A robotic mower keeps its electronics in a plastic tub, and this part seals the tub's lid against a hose jet (IP56). It lies in a groove in the tub's rim. The groove's centreline is a rectangle of 242 x 482 mm with corners of radius 25 mm. The groove is 4.8 mm wide at its floor and 3.2 mm deep, between plastic lips 1.6 mm thick. The lid's flat underside comes down onto those lips, drawn by fourteen screws up to 110 mm apart. The lid is opened for repairs and must seal again. The mower lives outdoors from spring to autumn. We need 20,000 a year.

The screws are far apart and the lips thin, so the seal must yield under a light clamp. I choose a round cord of closed-cell foam, 4.6 mm across. The closed lid squeezes it to 3.2 mm, which is 30 %.

Solid rubber of that size wouldn't work. The cord's section is 16.6 mm² and the groove's about 15.5 mm², so rubber, which hardly changes its volume, would hold the lid up. Foam gives the difference.

The cord is moulded as an endless ring, about 1,405 mm round its centreline, since a cut cord would need a joint that could leak. It follows the groove's centreline, corners included, so it lies in place without being stretched. With 0.1 mm free on each side it drops in by hand.

CAD program (CadQuery, mm):

```python
"""Lid seal."""

import cadquery as cq

TUB_HALF = 120
TUB_Y = (-418, 62)
TUB_R = 24
CORD_D = 4.6

inset = -1
x0, x1 = -TUB_HALF + inset, TUB_HALF - inset
y0, y1 = TUB_Y[0] + inset, TUB_Y[1] - inset
r = TUB_R - inset

path = (
    cq.Workplane("XY")
    .moveTo(x0 + r, y0)
    .lineTo(x1 - r, y0)
    .tangentArcPoint((r, r))
    .lineTo(x1, y1 - r)
    .tangentArcPoint((-r, r))
    .lineTo(x0 + r, y1)
    .tangentArcPoint((-r, -r))
    .lineTo(x0, y0 + r)
    .tangentArcPoint((r, -r))
    .close()
)

seal = cq.Workplane("YZ", origin=(x0 + r, y0, 0)).circle(CORD_D / 2).sweep(path)

result = seal
```
